Each slot of a generator's laminated core needs insulation between its sharp-edged steel and the enamelled wires. There are 27 slots a core, so 135,000 pieces a year.

Take the slot's inner end as x = 0, running outward. It is 4.2 mm wide there, with flanks that open by 6.7 degrees each, and ends at x = 18.3 in a round bottom of 3.77 mm radius. Toward the bore it has a mouth of 2.2 mm, through which 68 wires of 0.8 mm are laid in. A strip 0.8 mm thick then closes the slot at x = 0, between your part's flanks. The core is 30 ± 0.25 mm long.

The winding sees up to 49 V, and about 150 °C in a long storm; the whole is varnished in the end. Wires bend over the core's ends as they leave the slot.

At 49 V the danger is a wire scraped on a steel edge, not a puncture. The liner has to be tough and stand 150 °C, which aramid paper does; polyester film would be past its limit.

I use 0.25 mm paper. It takes half a millimetre off the slot's width and stays stiff enough to push in. The piece is a rectangle, cut on a steel-rule die and folded hot over a round form, so it fits the 3.77 mm bottom without a crease. It lines both flanks and the bottom, and is open toward the mouth, where the wires come in and the closing strip sits.

It is 34 mm long, 2 mm more than the core at each end. That holds the bending wires off the edge, and leaves nearly 2 mm of surface between copper and steel even on the longest core. The varnish fixes it, so it needs no cuffs.

The part in build123d (millimetres):

```python
"""Slot liner. Here x = 0 is the slot's round bottom, and the slot's inner end is at x = -18.3; the liner stands on z = 0."""

import math
from build123d import *

STATOR_D, STATOR_BORE, STACK_L, SLOTS = 130, 80, 30, 27
TOOTH_W = 5.4
TOOTH_TIP = 1.2
YOKE = 5.5
SLOT_IN, SLOT_OUT = STATOR_BORE / 2 + TOOTH_TIP, STATOR_D / 2 - YOKE
SLOT_FLARE = math.pi / SLOTS  # of each flank, in radians
SLOT_CENTRE = (SLOT_OUT + TOOTH_W / 2) / (1 + math.sin(SLOT_FLARE))  # of the round bottom
LINER_T = 0.25
LINER_OVER = 2
LINER_L = STACK_L + 2 * LINER_OVER


def slot_half_width(r, inset):
    """Between parallel teeth the slot widens outward."""
    return r * math.tan(SLOT_FLARE) - (TOOTH_W / 2 + inset) / math.cos(SLOT_FLARE)


def slot_outline(inset, start):
    """The pear-shaped slot that lies along x, from the radius start to its round bottom."""
    near, radius = slot_half_width(start, inset), SLOT_OUT - SLOT_CENTRE - inset
    x, y = SLOT_CENTRE - radius * math.sin(SLOT_FLARE), radius * math.cos(SLOT_FLARE)
    with BuildSketch() as slot:
        with BuildLine():
            Polyline((x, y), (start, near), (start, -near), (x, -y))
            ThreePointArc((x, -y), (SLOT_OUT - inset, 0), (x, y))
        make_face()
    return slot.sketch


outside, inside = slot_outline(0, SLOT_IN), slot_outline(LINER_T, SLOT_IN - 1)
with BuildPart() as liner:
    with BuildSketch():
        with Locations((-SLOT_OUT, 0)):
            add(outside)
            add(inside, mode=Mode.SUBTRACT)
    extrude(amount=LINER_L)

result = liner.part
```
